A light airship rolls on three wheels. One design of axle should suit the nose wheel, held between two fork legs, and the main wheels, each held from one side only.

- Two ball bearings in each wheel, with 30 mm bores; the wheel must slide on by hand.
- Everything clamped on the axle measures 230 mm in both places.
- Main wheel: the axle sits in an 80 mm long socket of 30 mm bore; the wheel's centre is 101 mm outside it. Load 8 kN.
- Nose wheel: fork legs 14 mm thick, at the two ends of the stack. Load 6.8 kN in the middle.
- Closed by a 3 mm washer and an M20 lock nut, 24 mm high.
- The nut must clamp the stack, not the axle.
- Wet grass and mud.
- Three a year.

The main wheel decides. Held from one side, the axle bends under 8 kN × 101 mm = 808 N·m, and a 30 mm shaft then sees 305 MPa. Structural steel would leave almost nothing for a rough landing. Bar of 42CrMo4, bought quenched and tempered, yields at roughly twice that stress and can still be turned, so nothing needs hardening afterwards.

The shank is 29.98 mm, a sliding fit in the bearings. A head of 42 × 8 mm bears on the socket or the fork leg. Two flats across it take a 36 mm spanner, which holds the axle while the lock nut is turned: the shank slides in its bores, so with a plain round head the axle would turn with the nut. Beside the 30 mm bore, the flats still leave 3 mm of the head to bear. The shank ends after 228.5 mm, 1.5 mm short of the stack, so the washer always lands on the stack. A 4 mm groove of 16.5 mm follows, below the thread's root, where the threading tool runs out. Then comes 30 mm of M20, which reaches 5.5 mm past the nut.

Zinc keeps off rust; the bearings' seat and the thread are left uncoated, and must be greased whenever the axle is fitted, or they will rust in the wet.

CAD program (OpenSCAD, mm):

```openscad
// Axle.

$fn = 96;

AXLE_D = 30;
AXLE_GRIP = 230;
HEAD_FLATS = 36;  // across the head, for a spanner

shank = AXLE_GRIP - 1.5;
tip = AXLE_GRIP + 32.5;

// A round piece about z; profile: [diameter, z] along its outside
module turned(profile) {
    rotate_extrude()
        polygon([
            [0, profile[0][1]],
            for (p = profile) [p[0] / 2, p[1]],
            [0, profile[len(profile) - 1][1]]
        ]);
}

// From bar that is sold quenched and tempered. A spanner on the head's flats holds it while the nut is turned.
module axle() {
    difference() {
        turned([
            [AXLE_D + 12, -8],
            [AXLE_D + 12, 0],
            [AXLE_D - 0.02, 0],
            [AXLE_D - 0.02, shank - 0.6],
            [AXLE_D - 1.2, shank],
            [16.5, shank],
            [16.5, shank + 4],
            [20, shank + 4],
            [20, tip - 1.8],
            [16.4, tip]
        ]);
        for (y = [HEAD_FLATS, -HEAD_FLATS])
            translate([0, y, 0])
                cube([2 * AXLE_D, HEAD_FLATS, 20], center = true);  // passes clear of the shank
    }
}

axle();
```
